Two of these hold a ball nut on its 13.3 mm transport sleeve, one at each end, and a fitter takes them off sideways by hand; that makes 10,000 a year. Taking the sleeve's axis as datum, the clip sits in a groove 1.3 mm wide, open for 110° to either side of the direction it is pulled in, with a floor diameter of 12.5 mm at one end and 12.8 mm at the other. The nut's end face is a soft ring out to a radius of 9 mm and a firm cap from 9.2 to 10.4 mm, and the clip must bear on the cap and stay put under a 25 N pull along the sleeve, in an oiled, bagged product.

One clip has to suit both grooves, so it needs spring: 1.2 mm spring steel wire, bent in one plane, then blackened. The jaws are bent to an inside radius of 6.15 mm, and the loop through 183°, which brings each jaw about 0.25 mm further in. So the two groove floors spread each of them by about 0.35 or 0.5 mm and it always grips.

They reach 110° round the sleeve to a throat of 10.5 mm. Each jaw must open by about 1 to 1.15 mm to pass, which keeps the clip on. The legs flare by 24.5° to guide it over the sleeve.

A loop of 3.5 mm radius gives the fingers a hold and reaches 13.9 mm from the axis. The leg tips reach about 12 mm, so loop and legs both land on the firm cap. The tightest bends have an inside radius of 1.8 mm, 1.5 times the wire.

The loop's last 3° are there for the 25 N pull. The shallower groove's edge meets the wire 0.35 mm below its centre, so 25 N along the sleeve wedges the jaws outward with 18 N, and with a plain half-turn loop they would grip with only about 12 N; in the deeper groove it would be 9 N against 5 N, and in oil friction can't be counted on. The extra 3° raise the grip to about 23 and 16 N, so the clip stays put even without friction.

The model, in FreeCAD:

```python
"""Clip."""

import FreeCAD as App
import Part
from FreeCAD import Vector
from math import acos, cos, degrees, radians, sin

FRONT_GROOVE = 12.5
WIRE_D, LOOP_R, LOOP_AT, BEND_R = 1.2, 3.5, 9.8, 2.4
THROAT_ANGLE, LEG_ANGLE, LEG_L = 20, 26, 4.7
CLIP_GRIP, CLIP_PRELOAD = 0.1, 3  # each jaw is bent so much closer than it sits, and the loop so many degrees further
HUG_R = (FRONT_GROOVE + WIRE_D) / 2 - CLIP_GRIP
NECK_ANGLE = degrees(acos((LOOP_R + BEND_R) / (HUG_R + BEND_R)))
NECK_L = LOOP_AT - (HUG_R + BEND_R) * sin(radians(NECK_ANGLE))
CLIP_ARM = [NECK_L, (BEND_R, -NECK_ANGLE), (HUG_R, NECK_ANGLE + THROAT_ANGLE), (BEND_R, -THROAT_ANGLE - LEG_ANGLE), LEG_L]


def direction(angle):
    return Vector(cos(radians(angle)), sin(radians(angle)), 0)


def clip_path():
    # each piece is a line's two points or an arc's three
    half_loop = 90 + CLIP_PRELOAD / 2
    pieces = [[Vector(LOOP_AT, 0, 0) + direction(a) * LOOP_R for a in (0, half_loop / 2, half_loop)]]
    heading = 90 + half_loop
    for move in CLIP_ARM:
        start = pieces[-1][-1]
        if isinstance(move, tuple):
            radius, turn = move
            side = 90 if turn > 0 else -90
            center = start + direction(heading + side) * radius
            middle = center - direction(heading + turn / 2 + side) * radius
            heading += turn
            pieces.append([start, middle, center - direction(heading + side) * radius])
        else:
            pieces.append([start, start + direction(heading) * move])
    mirrored = [[Vector(p.x, -p.y, 0) for p in reversed(piece)] for piece in reversed(pieces)]
    return Part.Wire([
        Part.Arc(*piece).toShape() if len(piece) == 3 else Part.makeLine(*piece)
        for piece in mirrored + pieces
    ])


path = clip_path()
leg = path.OrderedEdges[0]
section = Part.makeCircle(WIRE_D / 2, leg.valueAt(leg.FirstParameter), leg.tangentAt(leg.FirstParameter))
clip = path.makePipeShell([Part.Wire([section])], True, False)

result = clip
Part.show(result)
```
